Where the lead of a small servo leaves the case, users bend and tug it. This part protects the wires there and keeps a tug away from their solder joints.

Requirements:
- Four insulated wires, each 1.2 mm in diameter, pass side by side.
- The case opening is 6.6 mm wide and 3.4 mm high, with 0.6 mm corners. It is split at mid height, and its two halves close on the part. The wall is 1.35 mm thick below the split and 1.2 mm above it.
- The part must stay in place when pulled from outside or pushed from inside, and must not rattle.
- The servo is lowered through a close-fitting frame window, so whatever stands outside the case has to fold.
- Indoor air; 100,000 a year.

Gripping, sitting without rattle and folding all ask for a soft material, so the part is moulded in TPE. A slide in the mould forms the way of the wires.

The neck is 6.8 x 3.7 mm, 0.2 and 0.3 mm larger than the opening, so closing the case squeezes it on to the wires. Their passage is 4.7 x 1.0 mm, for a row that measures 4.8 x 1.2 mm, and grips them over 3.35 mm.

A flange on each side of the wall, 1 mm thick, stops the part from moving. The two stand 1.35 mm apart, which leaves 0.15 mm free at the thinner upper wall; the squeezed neck keeps the part from rattling there. The inner one overlaps the opening by 0.7 to 0.8 mm all round and takes the tug.

Outside, a sleeve stands 4.2 mm from the case. It tapers from 7.8 x 5.4 to 7.2 x 4.0 mm, and its passage flares to 5.9 x 2.6 mm. The wall thins toward the end, so the wires bend gradually and not over an edge.

The sleeve is soft but does not fold flat. It is 4.0 to 5.4 mm thick and only 4.2 mm long, so bent up it still stands about 4 mm out, and a window that fits the case closely stops it. Leaving the sleeve out would not cure this: the flange and the bare wires bent up over it already stand 1 + 1.2 = 2.2 mm out. So the servo goes in tilted, lead end first, and the sleeve is under the frame before the other end drops in. The case is 40.8 mm long and the outer flange reaches 9.3 mm above its underside, so a frame 2 mm thick needs √(40.8² + 11.3²) = 42.3 mm. The frame's designer is asked for a window 42.5 mm long. That leaves 0.85 mm at each end of the case, and the mounting screws place the servo. A window under 42.3 mm still stops it, and a frame 3 mm thick would need √(40.8² + 12.3²) = 42.6 mm.

The part in CadQuery (millimetres):

```python
"""Strain relief. About the lead's axis; the origin is on the outer face of the case."""

import math

import cadquery as cq

CORNER_R = 0.6
LIP_INSET = 0.7
LIP_T = 0.65
FLANGE, SLEEVE_ROOT, SLEEVE_TIP = (8.2, 6.6), (7.8, 5.4), (7.2, 4)  # width, height
FLANGE_T, SLEEVE_L, CROWN_R, MOUTH = 1, 4.2, 9, (5.9, 2.6)
NECK = (6.8, 3.7)
INNER_FLANGE = (8.2, 4.8)
THROAT = (4.7, 1)
NECK_L = LIP_INSET + LIP_T


def barrel(size):
    """A section of the strain relief: flat sides, crowned top and bottom."""
    width, height = size
    y = width / 2
    z = math.sqrt(CROWN_R**2 - y**2) - (CROWN_R - height / 2)
    return (
        cq.Sketch()
        .segment((y, -z), (y, z))
        .arc((y, z), (0, height / 2), (-y, z))
        .segment((-y, z), (-y, -z))
        .arc((-y, -z), (0, -height / 2), (y, -z))
        .assemble()
        .vertices()
        .fillet(CORNER_R)
        .reset()
    )


def make_relief_bore():
    """The way of the four wires: a throat that grips them, and a flared mouth."""
    mouth = (
        cq.Workplane("YZ")
        .workplane(offset=-SLEEVE_L)
        .slot2D(*MOUTH)
        .workplane(offset=SLEEVE_L - FLANGE_T)
        .slot2D(*THROAT)
        .loft()
    )
    throat = (
        cq.Workplane("YZ")
        .workplane(offset=-FLANGE_T)
        .slot2D(*THROAT)
        .extrude(NECK_L + 2 * FLANGE_T)
    )
    return mouth.union(throat)


bore = make_relief_bore()
flange = cq.Workplane("YZ").placeSketch(barrel(FLANGE)).extrude(-FLANGE_T)
sleeve = (
    cq.Workplane("YZ")
    .workplane(offset=-SLEEVE_L)
    .placeSketch(
        barrel(SLEEVE_TIP),
        barrel(SLEEVE_ROOT).moved(cq.Location(cq.Vector(0, 0, SLEEVE_L - FLANGE_T))),
    )
    .loft()
)
neck = cq.Workplane("YZ").rect(*NECK).extrude(NECK_L).edges("|X").fillet(CORNER_R)
inner_flange = (
    cq.Workplane("YZ")
    .workplane(offset=NECK_L)
    .rect(*INNER_FLANGE)
    .extrude(FLANGE_T)
    .edges("|X")
    .fillet(CORNER_R)
)

result = flange.union(sleeve).union(neck).union(inner_flange).cut(bore)
```
